Design the ring that seals a 12.7 ± 0.13 mm stainless tube, 200 HV at most, into a fitting body for clean gas, vacuum and water at 200 bar. Take the body's end face as datum: its conical seat is 15.3 mm across there and narrows inward at 20° to the axis, down to 12.85 mm. Behind the ring a second, hard ring with a 13.5 mm nose, tapered at 40°, pushes with up to about 12 kN and must be turned inward onto the tube; the nut around both has a 16.5 mm counterbore that starts 4.2 mm outside the datum and should hold this ring's tail. Tightening moves the nut 1.6 mm, of which this ring may use about 1 mm before it wedges. The yearly need is 10,000.

The ring has to yield onto the tube and seal on both sides, so it is 316 stainless. Cone, bore and recess are turned in one chucking, which keeps the two sealing faces concentric, and the ring is then parted off.

The bore is 12.85 mm, just over the largest tube. The outside tapers at 14°, less than the seat's 20°, so the 13.7 mm nose touches first, 2.2 mm inside the body. It closes onto nominal tube in 0.2 mm of travel. The flank meets the seat's mouth after 1.0 mm and wedges. The nose is left 0.43 mm thick, not a knife edge.

A 45° recess, 15.0 mm across at the rear, catches the hard ring's nose and turns its push inward. With a length of 7.0 mm the tail stands 4.8 mm outside the datum, so it starts 0.6 mm inside the counterbore. The 16.0 mm outside leaves 0.25 mm a side there.

The part in CadQuery (millimetres):

```python
"""Front ferrule: z = 0 at its nose, finger-tight 2.2 inside the body's end face; z runs outward."""

from math import radians, tan
import cadquery as cq

INCH = 25.4
TUBE_D = INCH / 2  # takes 1/2 in tube to ASTM A269
TUBE_FIT_D = TUBE_D + 0.15  # socket and ferrule bores take tube up to 0.13 oversize
FERRULE_D = 16.0  # both ferrules
FRONT_L = 7.0
FRONT_NOSE_D, FRONT_ANGLE = 13.7, 14  # shallower than the seat, so the nose closes first
RECESS_D, RECESS_ANGLE = 15.0, 45  # cams the back ferrule into the tube


def cone_length(d1, d2, angle):
    """Length of a cone between two diameters; the angle is to the axis."""
    return abs(d2 - d1) / 2 / tan(radians(angle))


# Half section of the ring, as (diameter, z)
SECTION = [
    (TUBE_FIT_D, 0),
    (FRONT_NOSE_D, 0),
    (FERRULE_D, cone_length(FRONT_NOSE_D, FERRULE_D, FRONT_ANGLE)),
    (FERRULE_D, FRONT_L),
    (RECESS_D, FRONT_L),
    (TUBE_FIT_D, FRONT_L - cone_length(RECESS_D, TUBE_FIT_D, RECESS_ANGLE)),
]

result = (
    cq.Workplane("XZ")
    .polyline([(d / 2, z) for d, z in SECTION])
    .close()
    .revolve(360, (0, 0, 0), (0, 1, 0))
)
```
